Inside a pallet fork, a roller arm turns on an 18 mm pin, and one of these parts carries each end of that pin with up to 19 kN, mostly towards the fork's tip. Measured from the pin's axis, the fork's 5 mm side wall ends 2 mm below it and is straight up to 33 mm above, a 32 mm wide notch for the pin's head cuts the wall away round the pin, and a window for the rollers opens the fork's top from 50 to 232 mm towards the tip. There is 13.5 mm between wall and arm, the floor is 32 mm below the axis with the forks right down, and 800 are needed a year.

The wall is cut away at the pin, so this piece takes the whole force and spreads it into the wall beyond the notch. I cut it by laser from 12 mm S355, which leaves 1.5 mm to the arm. Bearing stress is 19,000/(18 × 12) = 88 MPa.

The pin sits almost at the wall's lower edge, so the plate bulges below it to a radius of 16.5 mm. That puts 7.5 mm of steel under the hole and keeps 15.5 mm to the floor. The bulge's flanks slope at 25° so that it rides over a small step and doesn't catch.

It runs 80 mm towards the heel and 200 towards the tip, where it stiffens the wall beside the roller window. Tapered ends avoid a sudden change of stiffness. The hole is reamed after welding, in line with its partner.

The model, in FreeCAD:

```python
"""Doubler. x runs from the truck's nose towards the fork's tip, y up from the floor with the forks raised by 115; the pin's axis is at (1040, 147)."""

import math
import FreeCAD as App
import Part
from FreeCAD import Vector

LIFT = 115
FORK_W = 150
FORK_H = 50
FORK_T = 5
FORK_R = 10
FORK_TOP = 80 + LIFT
FORK_LOW = FORK_TOP - FORK_H
DOUBLER_T, BULGE_R, BULGE_SLOPE = 12, 16.5, 25  # the bulge clears the floor by 15.5 with the forks right down, and by 45 as the truck travels
PIVOT_PIN = 18
ARM_L = 135
TURNING_RADIUS = 1175
PIVOT = (TURNING_RADIUS - ARM_L, 147)
FORK_BEND = (FORK_W / 2 - FORK_T - FORK_R, FORK_TOP - FORK_T - FORK_R)


def outline(*corners):
    """A face through corners (x, y). A third number rounds that corner."""
    points, edges, ends = [Vector(c[0], c[1], 0) for c in corners], [], []
    for k, (p, corner) in enumerate(zip(points, corners)):
        size = corner[2] if len(corner) > 2 else 0
        a, b = (points[k - 1] - p).normalize(), (points[(k + 1) % len(points)] - p).normalize()
        half = a.getAngle(b) / 2
        run = size / math.tan(half)
        middle = p + (a + b).normalize() * (size / math.sin(half) - size) if size else p
        ends.append((p + a * run, middle, p + b * run))
    for k, (start, middle, end) in enumerate(ends):
        if (end - start).Length > 1e-6:
            edges.append(Part.Arc(start, middle, end).toShape())
        edges.append(Part.LineSegment(end, ends[(k + 1) % len(ends)][0]).toShape())
    return Part.Face(Part.Wire(edges))


top = FORK_BEND[1]
y, apex = PIVOT[0], PIVOT[1] - BULGE_R / math.cos(math.radians(BULGE_SLOPE))
run = (FORK_LOW - apex) / math.tan(math.radians(BULGE_SLOPE))
doubler = outline((y - 80, FORK_LOW), (y - run, FORK_LOW, 20), (y, apex, BULGE_R), (y + run, FORK_LOW, 20), (y + 200, FORK_LOW), (y + 200, FORK_LOW + 15), (y + 80, top), (y - 50, top),
                  (y - 80, FORK_LOW + 15)).extrude(Vector(0, 0, DOUBLER_T))
doubler = doubler.cut(Part.makeCylinder(PIVOT_PIN / 2, DOUBLER_T + 2, Vector(PIVOT[0], PIVOT[1], -1)))

result = doubler
Part.show(result)
```
